- Turns a gear motor's half turn into the stroke of a link that tips a tray; throw 23 mm.
- Datum: motor shaft axis, distances measured from the gear's face.
- Motor shaft: 12 mm, ending at 24.5. Round-ended key 4 wide, its top 7.5 from the axis, lying from 8.5 to 22.5.
- Link end: an 8 mm journal in two flanged bushes, 10 outside, 6.5 deep under a 15 x 1 flange. The flanges' outer faces lie at 11 and 27.
- An inductive sensor, 5 mm across, faces the crank's motor side, 34 from the axis in line with the throw. It needs magnetic metal over its whole face.
- Torque: 6 N m, 11 at peak. Link force: up to 440 N.
- No play may develop on the shaft.
- Clean, dry housing; 3,000 a year.

The bush flanges leave 14 mm for the thickness. The key then overlaps the crank by 10.5 mm, 8.5 of them straight, and stands 1.5 mm into it. At 11 N m it carries 11 / 0.006 = 1.8 kN, which is 144 MPa on its flank. With reversing starts I want steel there, and the sensor needs magnetic metal too, so the crank is C45.

The outline is a plain slot form with 14 mm radii, milled together with both bores so that the throw is true. The keyway is broached. The outer radius ends 37 mm from the shaft, so solid steel covers the sensor's face from 31.5 to 36.5 mm, clear of the bush's flange.

The keyway points toward the link bore, where the material is thickest: 10 mm remain between them. Opposite it, an M5 hole takes a set screw that presses the crank against the shaft and removes the play. Both bores are chamfered by 0.5 mm, the link bore on both sides, to start shaft and bushes.

The model, in FreeCAD:

```python
"""Crank. The origin is on the motor shaft's axis, in the face away from the gear, 26 mm from the gear's face; z points toward the gear, x along the throw."""

import FreeCAD as App
import Part
from FreeCAD import Vector

KEY_W = 4
KEYWAY_DEEP = 1.8
BUSH_D = 10
LEAD_IN = 0.5
CRANK = 23
CRANK_T, CRANK_R = 14, 14
MOTOR_SHAFT_D = 12

outline = Part.Wire([
    Part.LineSegment(Vector(0, -CRANK_R, 0), Vector(CRANK, -CRANK_R, 0)).toShape(),
    Part.Arc(Vector(CRANK, -CRANK_R, 0), Vector(CRANK + CRANK_R, 0, 0), Vector(CRANK, CRANK_R, 0)).toShape(),
    Part.LineSegment(Vector(CRANK, CRANK_R, 0), Vector(0, CRANK_R, 0)).toShape(),
    Part.Arc(Vector(0, CRANK_R, 0), Vector(-CRANK_R, 0, 0), Vector(0, -CRANK_R, 0)).toShape(),
])
crank = Part.Face(outline).extrude(Vector(0, 0, CRANK_T))
crank = crank.cut(Part.makeBox(MOTOR_SHAFT_D / 2 + KEYWAY_DEEP, KEY_W, CRANK_T + 2, Vector(0, -KEY_W / 2, -1)))

crank = crank.cut(Part.makeCylinder(MOTOR_SHAFT_D / 2, CRANK_T + 2, Vector(0, 0, -1)))
crank = crank.cut(Part.makeCone(MOTOR_SHAFT_D / 2, MOTOR_SHAFT_D / 2 + LEAD_IN, LEAD_IN, Vector(0, 0, CRANK_T - LEAD_IN)))

crank = crank.cut(Part.makeCylinder(BUSH_D / 2, CRANK_T + 2, Vector(CRANK, 0, -1)))
crank = crank.cut(Part.makeCone(BUSH_D / 2, BUSH_D / 2 + LEAD_IN, LEAD_IN, Vector(CRANK, 0, CRANK_T - LEAD_IN)))
crank = crank.cut(Part.makeCone(BUSH_D / 2 + LEAD_IN, BUSH_D / 2, LEAD_IN, Vector(CRANK, 0, 0)))

crank = crank.cut(Part.makeCylinder(5 / 2, CRANK_R + 1, Vector(0, 0, CRANK_T / 2), Vector(-1, 0, 0)))

result = crank
Part.show(result)
```
